The fault lamp of an outdoor solar inverter should be unseen until it lights. This part is the dark plate in front of it, set into the aluminium cover.

- It lies in a recess 2.5 mm deep. The recess's floor is a trapezoid 90.1 mm high, 45.0 wide at the top and 81.6 at the bottom, with upper corners of 4.8 mm radius.
- Below the recess the cover carries on as a lip, 1 mm under its front face. The plate should lie level with this lip.
- The lamp's light guide, 3.2 x 13 mm, stands upright behind the plate on its centreline, with its middle 13.3 mm below the recess's top edge.
- Sun, rain and temperature swings of 50 K.
- Nothing may show on the front that holds the plate.
- 20,000 pieces a year.

The plate has to look dark, let a lamp through and stand outdoors. Smoked polycarbonate does this in one material, and at 20,000 a year a simple mould pays.

It is 1.5 mm thick, which fills the 2.5 mm recess up to the level of the lip. The thickness is even and the back flat, so it can be bonded to the recess's floor and nothing shows in front.

The outline follows the recess: 89.5 mm high, 44.5 wide at the top and 81 at the bottom. About 0.25 mm stays free all round at the floor. Polycarbonate grows more than aluminium, by 89.5 x 0.000047 x 50 = 0.2 mm over the height, so the plate does not jam when it heats up. The edges lean by 0.05 mm toward the front, which lets the plate leave the mould.

CAD program (build123d, mm):

```python
"""Insert. Smoked plate that the fault lamp shines through.

The origin lies on its back, in the middle of its top edge, 0.3 below the recess's. Y points up and Z to the front.
"""

from math import radians, tan
from build123d import *

INSERT_TOP, INSERT_H, INSERT_TOP_W, INSERT_FLARE, INSERT_R = -119, 89.5, 44.5, 11.5, 4.5
INSERT_T = 1.5


def insert_half_width(y):
    return INSERT_TOP_W / 2 + (INSERT_TOP - y) * tan(radians(INSERT_FLARE))


def insert_outline(depth, grow=0, bottom=INSERT_TOP - INSERT_H):
    """The insert's trapezoid about its centreline, with Y up from the cover's middle."""
    top, bottom = INSERT_TOP + grow, bottom - grow
    upper, lower = insert_half_width(top) + grow, insert_half_width(bottom) + grow
    with BuildSketch(Plane.XY.offset(-depth)) as sketch:
        Polygon((-lower, bottom), (lower, bottom), (upper, top), (-upper, top), align=None)
        fillet(sketch.vertices().group_by(Axis.Y)[-1], INSERT_R + grow)
        fillet(sketch.vertices().group_by(Axis.Y)[0], 0.5)
    return sketch.sketch


with BuildPart() as insert:
    loft([Pos(0, -INSERT_TOP) * insert_outline(depth, grow) for depth, grow in ((0, 0.05), (-INSERT_T, 0))], ruled=True)

result = insert.part
```
